This is the long outer member of a field sprayer's welded deck frame. Positions run along it from its middle.
- The deck is 1,350 mm long outside. At each end the rail meets an end rail, 30 mm wide and 50 mm high, at a right angle and flush on all sides.
- Cross members are welded to its inner face: a 50 mm square tube at 0 and 40 mm square tubes at ±365 mm. On one side of the machine there are also 30 mm square tubes at ±284 mm.
- A 20 mm lead screw passes through at ±490 mm, 25 mm above the underside. Its bearing sits on the inner face, held by two M8 through bolts 35.5 mm to either side along the rail.
- Each end carries 900 N, three times that over bumps, 275 mm beyond the last cross member. Each screw can push sideways with 2.4 kN.
- It lives outdoors in rain and spray.
- 400 are needed a year.

The end rails settle the outside: a tube of 30 x 50 mm, cut at 45 degrees at both ends, makes closed corners with no open tube ends. Rain and spray still get in round the lead screw; they run through the mitres into the end rails, which are open to this tube, and out of the 11 mm holes in their undersides. Wall thickness is mine to choose, and 2.5 mm gives 4.6 cm³ upright.

At a bump the end load bends the rail by 2,700 N x 0.275 m = 743 N m at the last cross member, or 161 MPa. At the lead screw's hole, upright and sideways bending add up to about 165 MPa. S355 leaves a factor of two on both.

The rail is sawn from stock and drilled. The screw gets a 22 mm hole, 1 mm clear all round, at mid-height where upright bending strains the wall least. The bearing bolts get 14.2 mm holes instead of 9, so that a 14 mm sleeve can be welded in and the bolts can't crush the tube.

CAD program (build123d, mm):

```python
"""Side rail."""

from math import radians, tan
from build123d import *

X = Vector(1, 0, 0)
CUT = Mode.SUBTRACT
RAIL = (30, 50, 2.5, 4)
SLEEVE = {6: 12, 8: 14, 10: 16}
SLEEVE_HOLE = {d: outside + 0.2 for d, outside in SLEEVE.items()}
DECK_L = 1350
SCREW_Y = 490
SCREW_D = 20
FLANGE_BOLTS = 35.5


def holes(d, points, along="z", reach=(-1000, 1000)):
    """Holes along an axis; points are the two other coordinates in the order x, y, z."""
    spot = lambda p, s: {"x": (s, *p), "y": (p[0], s, p[1]), "z": (*p, s)}[along]
    ways = [(Vector(spot(p, reach[0])), Vector(spot(p, reach[1]))) for p in points]
    add([Solid.make_cylinder(d / 2, (b - a).length, Plane(origin=a, z_dir=b - a)) for a, b in ways], mode=CUT)


def sawn(section, length, start=(0, 0), end=(0, 0)):
    """A length of tube or flat bar along x about the origin; each end has a mitre and a bevel."""
    w, h, *hollow = section
    with BuildSketch(Plane.YZ) as face:
        if hollow:
            RectangleRounded(w, h, hollow[1])
            RectangleRounded(w - 2 * hollow[0], h - 2 * hollow[0], hollow[1] - hollow[0], mode=CUT)
        else:
            Rectangle(w, h)
    extrude(face.sketch, length / 2 + 2 * w, both=True)
    for way, (mitre, bevel) in ((-1, start), (1, end)):
        split(bisect_by=Plane(origin=X * way * length / 2, z_dir=Vector(1, -tan(radians(mitre)), -tan(radians(bevel))) * -way))


with BuildPart() as rail:
    sawn(RAIL, DECK_L - RAIL[0], (45, 0), (-45, 0))
    holes(SCREW_D + 2, [(y, 0) for y in (-SCREW_Y, SCREW_Y)], "y")
    holes(SLEEVE_HOLE[8], [(y + s, 0) for y in (-SCREW_Y, SCREW_Y) for s in (-FLANGE_BOLTS, FLANGE_BOLTS)], "y")

result = rail.part
```
